Behind an upright plate in a wire-cutting machine, a small motor turns a crank whose roller swings a lever. The part asked for here carries that motor. All sizes are from the crank's axis and the plate's rear face.

- Motor: NEMA 17, 42 square, 22 mm pilot, M3 threads 4.5 deep on a 31 mm square, shaft 24 long. It weighs 0.44 kg and lies behind the part, shaft forward; the shaft must end 13 behind the plate.
- Crank: 24 across, from 13 to 23 behind the plate.
- Lever: fills the first 12.2 behind the plate, and reaches 18 above the axis at its highest. It enters from one side and swings down.
- Plate: two M5 threads, 28 apart, 32 above the axis.
- Load: 0.55 N m on a 7 mm crank, so 79 N at the roller, 8 behind the plate.

60 a year.

The lever sweeps one side and below, and the plate's threads lie above the axis, where the way to the plate is free. That gives an L: a roof for the motor and a single leg over the lever. It is milled from a 6061 block and anodised, which keeps the motor's seat parallel to the leg's foot.

The shaft's end at 13 mm and its 24 mm length put the motor's face 37 mm behind the plate. The roof is 5 mm thick and 50 mm wide, with a 22 mm seat for the pilot. The leg starts 24 mm above the axis, 6 mm clear of the lever, and is 16 mm thick. Two long M5 screws run through it from behind, clear of the motor.

At the leg's edge the crank's force bends the roof by 79 × 26.5 = 2,100 N mm. Over 50 × 5² / 6 = 208 mm³ that is 10 N/mm².

The part in CadQuery (millimetres):

```python
"""Stepper bracket. The crank's axis is z, the plate's back z = 0; the motor hangs behind its roof.
In the machine y is up and z points to the front."""

import cadquery as cq

CLEAR = {3: 3.4, 4: 4.5, 5: 5.5, 6: 6.6, 8: 9}
LEVER_T = 12
LEVER_PLAY = 0.2
CRANK_GAP = 0.8
STEPPER_HOLES = 31
STEPPER_PILOT = 22
STEPPER_SHAFT = (5, 24)
STEPPER_UP, STEPPER_ROOF, STEPPER_LEG, STEPPER_SCREWS = LEVER_PLAY + LEVER_T + CRANK_GAP + STEPPER_SHAFT[1], 5, (24, 40), (-14, 14)

STEPPER_FEET = [(x, sum(STEPPER_LEG) / 2) for x in STEPPER_SCREWS]

half, low, lead = 25, -23, 0.5

# Roof and leg
bracket = (
    cq.Workplane("YZ")
    .polyline([
        (low, -STEPPER_UP),
        (STEPPER_LEG[1], -STEPPER_UP),
        (STEPPER_LEG[1], 0),
        (STEPPER_LEG[0], 0),
        (STEPPER_LEG[0], STEPPER_ROOF - STEPPER_UP),
        (low, STEPPER_ROOF - STEPPER_UP),
    ])
    .close()
    .extrude(half, both=True)
)

# Pilot bore with a lead-in
bracket = (
    bracket.copyWorkplane(cq.Workplane("XY"))
    .hole(STEPPER_PILOT)
    .faces("<Z")
    .edges("%CIRCLE")
    .chamfer(lead)
)

# Motor screws and feet
bracket = (
    bracket.copyWorkplane(cq.Workplane("XY"))
    .rarray(STEPPER_HOLES, STEPPER_HOLES, 2, 2)
    .hole(CLEAR[3])
    .copyWorkplane(cq.Workplane("XY"))
    .pushPoints(STEPPER_FEET)
    .hole(CLEAR[5])
)

result = bracket
```
